When a car's rear axle rises to its limit, a soft stop must meet the frame before steel does.

- It stands on a flat steel platform on the axle, one on each side. The flat ends 14 mm outboard of the stud's axis; from there the steel bends down with an outside radius of 12.5 mm.
- It is held by a bought M8 stud whose head is a steel disc, 37 mm across and 3 mm thick, primed for bonding. The disc lies flat on the platform.
- The frame's flat underside first touches it 38 mm above the platform.
- The load builds up to about 6 kN, and should start gently.
- Open to sun, ozone, water and salt.
- 3,000 a year.

Sun and ozone crack natural rubber, so this is EPDM, compression-moulded straight onto the primed stud.

The base is 41 mm across. That leaves 2 mm of rubber round the disc, which sits in a recess 3 mm deep, flush with the base; the nut then clamps steel on steel and not rubber. At 6 kN the base carries 6,000 / 1,320 = 4.5 MPa. Outboard, the disc reaches 4.5 mm past the platform's flat and the rubber 6.5 mm. Even with all 6.5 mm hung on the disc, that bends it with 4.5 × 6.5² / 2 = 95 N·mm per mm of width, or 95 / (3² / 6) = 63 MPa, which mild steel bears easily.

The sides stay nearly upright at first and then round over to a blunt nose at 38 mm. The frame meets a small area first, and more rubber comes into play as the nose flattens, so the stop stiffens as it is pressed. The round form narrows all the way up and pulls from the mould along its axis.

CAD program (CadQuery, mm):

```python
"""Bump stop."""

import cadquery as cq

BUMP_D, BUMP_H = 41, 38
BUMP_DISC_D, BUMP_DISC_T = 37, 3  # the rubber is bonded to the stud's disc, which the nut clamps


def bump_form():
    return (
        cq.Workplane("XZ")
        .bezier([(BUMP_D / 2, 0), (BUMP_D / 2 - 0.5, 20), (12, BUMP_H), (0, BUMP_H)])
        .lineTo(0, 0)
        .close()
        .revolve(360, (0, 0, 0), (0, 1, 0))
    )


disc = cq.Workplane("XY").circle(BUMP_DISC_D / 2).extrude(BUMP_DISC_T)

result = bump_form().cut(disc)
```
